- Carries torque from a belt pulley down to a ball spline nut, which turns a robot's tool shaft. Datum: tool axis and forearm underside, z = 0, up positive.
- Bearings: a preloaded pair, 40 × 62 × 12, from z 1 to 25. Their inner rings must be clamped.
- Pulley: teeth from z 30 to 47, centred on Ø40; a loose flange under it rests on the upper inner ring.
- Spline nut: flange Ø62, top face at z −13, four M5 on Ø51 from below.
- The Ø25 shaft slides through.
- Room: Ø68 below z −5, Ø55 from there to z 1.
- Loads: 14 N m, 440 N of belt pull, 630 N sideways at the nut.
- Indoors; 150 a year.

Bearing seat and nut pilot must run true to each other, and the wall between shaft and bearings has to hold threads. That calls for steel: C45, turned in two chuckings and blackened.

The bore is Ø27, 1 mm clear of the shaft. The journal, just over Ø40 for a press fit, runs from a Ø46 shoulder at z 1 up to z 33. Its last 3 mm centre the pulley.

Six M3 screws on Ø33.5 pull the pulley down. It does not seat on the hub's end but, through its flange, on the inner rings, so the same screws clamp the bearings. The 14 N m pass by friction at the clamped faces, whose mean radius is 21.5 mm: 14 / 0.0215 = 650 N.

Below, a Ø66 flange has a recess of Ø62 × 3 that centres the nut. The four M5 threads go through its 7 mm. The flange leaves 1 mm to the housing and 1 mm to the part above it.

The model, in FreeCAD:

```python
"""Spline hub."""

import FreeCAD as App
import Part
from FreeCAD import Vector
import math

PITCH = {2.5: 0.45, 3: 0.5, 4: 0.7, 5: 0.8, 6: 1, 8: 1.25, 12: 1.75}
LEAD_IN = 0.5
SEAT_FIT = 0.01  # k5 to m5, on the journals that inner rings are pressed onto


def circle_of(diameter, count, start=0, centre=(0, 0)):
    turns = [math.radians(start + 360 * k / count) for k in range(count)]
    return [(centre[0] + diameter / 2 * math.cos(a), centre[1] + diameter / 2 * math.sin(a)) for a in turns]


SLEEVE_FLANGE = 62
SLEEVE_TOP = -13
SLEEVE_SCREWS = circle_of(51, 4, 45)
HUB_BEARING, HUB_BEARING_Z = (40, 62, 12), 1  # a matched pair, back to back, which clamping preloads
HUB_FLANGE, HUB_FLANGE_T, HUB_RECESS, HUB_SHOULDER, HUB_BORE, HUB_PILOT_H = 66, 7, 3, 46, 27, 3
PULLEY_SCREWS = circle_of(33.5, 6)
HTD_5M_FACE = 17
ROLL_BELT_Z = 38.5


def spun(outline):
    """A solid of revolution about z, from (diameter, z) corners."""
    points = [Vector(d / 2, 0, z) for d, z in outline]
    face = Part.Face(Part.makePolygon(points + points[:1]))
    return face.revolve(Vector(0, 0, 0), Vector(0, 0, 1), 360)


def drill_depth(m, depth):
    return depth + 3 * PITCH[m]


def tapped(m, depth):
    """A tapped hole below the origin, with its drill point."""
    drill, bottom = m - PITCH[m], -drill_depth(m, depth)
    return spun([(0, 0), (m, 0), (m, -depth), (drill, -depth), (drill, bottom), (0, bottom - 0.3 * drill)])


def chamfered(outline, *corners, size=LEAD_IN):
    """A (diameter, z) line with the numbered corners broken; its ends stand on flat faces."""
    out = []
    for k, (d, z) in enumerate(outline):
        if k not in corners:
            out.append((d, z))
            continue
        for e, w in (outline[k - 1], outline[(k + 1) % len(outline)]):
            share = size / math.hypot((e - d) / 2, w - z)
            out.append((round(d + (e - d) * share, 3), round(z + (w - z) * share, 3)))
    return out


PULLEY_LOW = ROLL_BELT_Z - HTD_5M_FACE / 2
HUB_TOP = PULLEY_LOW + HUB_PILOT_H
HUB_FLANGE_TOP = SLEEVE_TOP + HUB_FLANGE_T
HUB_OUTLINE = chamfered([(SLEEVE_FLANGE, SLEEVE_TOP - HUB_RECESS), (HUB_FLANGE, SLEEVE_TOP - HUB_RECESS), (HUB_FLANGE, HUB_FLANGE_TOP), (HUB_SHOULDER, HUB_FLANGE_TOP), (HUB_SHOULDER, HUB_BEARING_Z),
                         (HUB_BEARING[0] + SEAT_FIT, HUB_BEARING_Z), (HUB_BEARING[0] + SEAT_FIT, HUB_TOP), (HUB_BORE, HUB_TOP), (HUB_BORE, SLEEVE_TOP), (SLEEVE_FLANGE, SLEEVE_TOP)], 0, 1, 2, 6, 7)

hub = spun(HUB_OUTLINE)
hub = hub.cut([Part.makeCylinder(5 / 2, HUB_FLANGE_T, Vector(x, y, SLEEVE_TOP)) for x, y in SLEEVE_SCREWS])
pulley_hole = tapped(3, 10.5)
hub = hub.cut([pulley_hole.translated(Vector(x, y, HUB_TOP)) for x, y in PULLEY_SCREWS])

result = hub
Part.show(result)
```
